A thin plastic bonnet on a site machine has to be held at its lower flank, one point on each side, by something that stands on the steel belly plate. The bonnet has a 6.6 mm hole for an M6 × 10 button-head screw, 155 mm above the belly plate; its wall is 4 mm thick there and leans inward by 2° going up. Expect a hand pulling at the bonnet with 200 N, plus rain and vibration, and plan for 120 pieces a year.

The screw needs a thread at a fixed height and the belly plate can be welded to, so a plain upright strip does the job. I cut it by laser from 6 mm S355, 40 mm wide. A 200 N pull at 155 mm gives 31 N·m, and 31,000 / (40 × 6² / 6) = 129 MPa at the foot, well under yield.

After the bonnet's 4 mm wall, the M6 × 10 screw has 6 mm left, which is just the tab's thickness, so the thread is used in full and nothing sticks out behind. The strip leans 2° with the bonnet. Its foot is cut 0.3 mm short, so that its lower corner does not lift it off the plate. The top corners, which stand behind the plastic, have 8 mm radii.

The model, in build123d:

```python
"""Bonnet tab, drawn flat. The origin is the centre of the screw hole on the back face; y points up the strip and z toward the bonnet.
BELLY_TOP and TAB_SCREW_Z are heights above the ground."""

from build123d import *

BELLY_TOP = 180
TAB_SCREW_Z = 335
TAB_T = 6
CUT = Mode.SUBTRACT


def outline(*corners, mode=Mode.ADD):
    """A polygon in the sketch; a third number rounds its corner."""
    face = Face(Wire.make_polygon([c[:2] for c in corners]))
    for x, y, r in (c for c in corners if len(c) > 2):
        face = face.fillet_2d(r, [face.vertices().sort_by_distance((x, y, 0))[0]])
    add(face, mode=mode)


def rounds(d, *centres, mode=Mode.ADD):
    with Locations(*[c[:2] for c in centres]):
        Circle(d / 2, mode=mode)


def holes(d, *centres):
    rounds(d, *centres, mode=CUT)


with BuildPart() as part:
    with BuildSketch():
        foot = BELLY_TOP - TAB_SCREW_Z + 0.3
        outline((-20, foot), (20, foot), (20, 18, 8), (-20, 18, 8))
        holes(6, (0, 0))
    extrude(amount=TAB_T)

result = part.part
```
